A motor-driven slider moves up and down a round rod to set the pull of a robot arm's springs. This part ends its upward travel, even if the motor runs on. Heights are from the slider's top face at its highest allowed position.

- The ground rod is 14 mm in diameter. The slider's bush round it is flush, and solid face starts at 16.6 mm diameter.
- A fork's flat underside lies 54 mm above the datum, square to the rod.
- A drive screw runs parallel to the rod, 19 mm away. Its nut has a round collar of 10 mm radius, which stands 3 mm above the slider's top.
- Worst push from the slider: 2,300 N from the stalled drive and 900 N from the springs, so 3.2 kN.
- The part goes onto the rod before the fork closes it.
- Make 20 a year.

The load runs straight from the slider up to the fork, so the natural shape is a tube round the rod, in pure compression. The nut's collar leaves 19 − 10 = 9 mm from the rod's axis. An outside diameter of 17.2 mm, 8.6 mm in radius, clears it by 0.4 mm.

The bore is 14.2 mm, 0.1 mm clear of the rod all round, which lets it slide on and leaves a film for retaining compound. That leaves a 1.5 mm wall with 74 mm² of section: 3,200 / 74 = 43 MPa. If the slider's bush slips, only the 16 mm² outside it bears: 200 MPa, still under the 276 MPa at which 6061-T6 yields.

It is turned and bored from 20 mm bar, because 6061-T6 tube is not stocked at 17.2 by 14.2 mm, and both ends are faced on the lathe to bring it to 54 mm. The length matters most, because it sets where the slider stops, and the ends must be square so that the push is spread round the ring.

The model, in FreeCAD:

```python
"""Stop sleeve."""

import FreeCAD as App
import Part
from FreeCAD import Vector

FORK_Z = (-8, 99)
ANCHOR_RANGE = (4.5, 32.5)
ANCHOR_HALF_H = 12.5

STOP_Z = ANCHOR_RANGE[1] + ANCHOR_HALF_H
STOP_D, STOP_WALL = 17.2, 1.5
length = FORK_Z[1] - STOP_Z

outside = Part.makeCylinder(STOP_D / 2, length)
inside = Part.makeCylinder(STOP_D / 2 - STOP_WALL, length)

result = outside.cut(inside)
Part.show(result)
```
